Lower bracket of a turning head, 60 a year. Datum: spindle axis, top face, y toward the slide plate.

- Slide plate at y 165, 200 wide: M6 screws at x 0 and ±40, 6 mm dowels at ±20, all 8 below the top.
- Spindle housing, 70 in diameter, drops in from above; it is held here sideways only.
- Reducer, 40 in diameter, passes through at y 100 and shifts ±2.5 along y to tighten its belt. Its plate hangs below on M5 screws at x ±14, y 64 and 136.
- Belt guards below: M4 at x ±47, y 70 and 125.
- M6 stay at (52, 15); M8x1 switch at (28, 100).
- Air valve on top, M4 from below at (-49, -37) and (-49, -13).
- An air tube and a lead go down at (-46, 40).
- Cable clip, M5, on the left edge at y 100; earth screw, M5, at (-52, 148).

The belt pulls with about 300 N along y, 38 below the top.

The shelf stands out from the slide and holds the housing against the belt's pull. It is milled from 6061 plate, 120 wide and 16 thick, from y -58 to the slide's face at 165. The thickness comes from the back edge: an M6 thread at mid-height keeps 5 of metal above and below. The belt runs 30 below mid-height, so its 300 N also bends the shelf, with 9 Nm. Beside the window and the switch 71 of the width is left, and the stress there is 3 MPa, very little for 6061.

The bore is 70.1, a close slide for the housing, with a 0.5 chamfer to start it.

The reducer's window is 41 wide and 47 long. That leaves 0.5 at each side of the 40 case, and along the belt 3.5 each way for the 2.5 of adjustment. The switch's thread is 3.5 from the window.

Dowels at ±20 set the shelf to the slide; they are pressed in here and slide in the plate. The threads for plate, guards, stay and earth go right through, so they are drilled from one side. A 14 hole passes the tube and lead. Anodising leaves the threads and fits bare.

The part in CadQuery (millimetres):

```python
"""Lower shelf."""

import cadquery as cq

PITCH = {3: 0.5, 4: 0.7, 5: 0.8, 6: 1, 8: 1.25, 10: 1.5, 12: 1.75, 16: 2}  # ISO metric coarse
CLEAR = {3: 3.4, 4: 4.5, 5: 5.5, 6: 6.6, 8: 9, 10: 11}
M8_FINE = (8, 1)
PIN_FITS = (5.98, 6.02)
PIN_DEPTH = 12
LEAD_IN = 0.5
SLIDE_FACE = 165
SHELF_W = 120
SHELF_T = 16
SHELF_NOSE = 58
SHELF_SCREW_XS = (-40, 0, 40)
SHELF_PIN_XS = (-20, 20)
HOUSING_D = 70
SHELF_BORE = HOUSING_D + 0.1
C_CENTRES = 100
C_SLOTS = [(x, y) for x in (-14, 14) for y in (-36, 36)]
C_WINDOW = (41, 47)
C_GUARD_HOLES = [(47, 70), (47, 125)]
SLIDE_CLIP_Y = 100
SLIDE_EARTH = (-52, 148)
SLIP_STAY = (52, 15)
SLIP_WAY = (-46, 40)
C_HOME, VALVE_AT, VALVE_HOLES = (28, C_CENTRES), (-49, -25), [(0, -12), (0, 12)]


def shifted(points, at):
    return [(at[0] + x, at[1] + y) for x, y in points]


def tap_drill(d, pitch):
    return round((d - pitch) * 10 + 0.01) / 10


def tapped(places, d, depth):
    """Blind tapped holes, drilled two and a half pitches deeper."""
    pitch = PITCH[d]
    core, floor = tap_drill(d, pitch), depth + 2.5 * pitch
    tool = turned([(0, 0), (d, 0), (d, -depth), (core, -depth), (core, -floor), (0, -floor - 0.3 * core)])
    return places.eachpoint(lambda loc: tool.moved(loc), True)


def dowel_holes(places):
    """Blind, reamed for a press fit."""
    d = PIN_FITS[0]
    tool = turned([(0, 0), (d, 0), (d, -PIN_DEPTH), (0, -PIN_DEPTH - 0.3 * d)])
    return places.eachpoint(lambda loc: tool.moved(loc), True)


def turned(profile):
    """Revolves (diameter, z) corners about z."""
    points = [(d / 2, z) for d, z in profile]
    return cq.Workplane("XZ").polyline(points).close().revolve(360, (0, 0), (0, 1)).val()


def symmetric(half):
    """An outline from its right half, given from the bottom up."""
    return [*half, *[(-x, y) for x, y in reversed(half)]]


def shelf_blank():
    back = cq.Workplane(cq.Plane((0, SLIDE_FACE, -SHELF_T / 2), (1, 0, 0), (0, 1, 0)))
    return (
        cq.Workplane("XY")
        .moveTo(0, (SLIDE_FACE - SHELF_NOSE) / 2)
        .rect(SHELF_W, SLIDE_FACE + SHELF_NOSE)
        .extrude(-SHELF_T)
        .pushPoints([(0, 0)])
        .hole(SHELF_BORE)
        .faces(">Z")
        .edges("%CIRCLE")
        .chamfer(LEAD_IN)
        .cut(tapped(back.pushPoints([(x, 0) for x in SHELF_SCREW_XS]), 6, 17))
        .cut(dowel_holes(back.pushPoints([(x, 0) for x in SHELF_PIN_XS])))
    )


window = (
    cq.Workplane("XY")
    .box(*C_WINDOW, SHELF_T)
    .edges("|Z")
    .fillet(7)
    .translate((0, C_CENTRES, -SHELF_T / 2))
)
left = cq.Workplane(cq.Plane((-SHELF_W / 2, SLIDE_CLIP_Y, -SHELF_T / 2), (0, 1, 0), (-1, 0, 0)))

result = (
    shelf_blank()
    .cut(window)
    .pushPoints([*shifted(C_SLOTS, (0, C_CENTRES)), SLIDE_EARTH])
    .hole(5)
    .pushPoints(symmetric(C_GUARD_HOLES))
    .hole(4)
    .cut(tapped(left.pushPoints([(0, 0)]), 5, 11))
    .pushPoints([SLIP_STAY])
    .hole(6)
    .pushPoints(shifted(VALVE_HOLES, VALVE_AT))
    .hole(CLEAR[4])
    .pushPoints([C_HOME])
    .hole(M8_FINE[0])
    .pushPoints([SLIP_WAY])
    .hole(14)  # air and signals to the slip ring
)
```
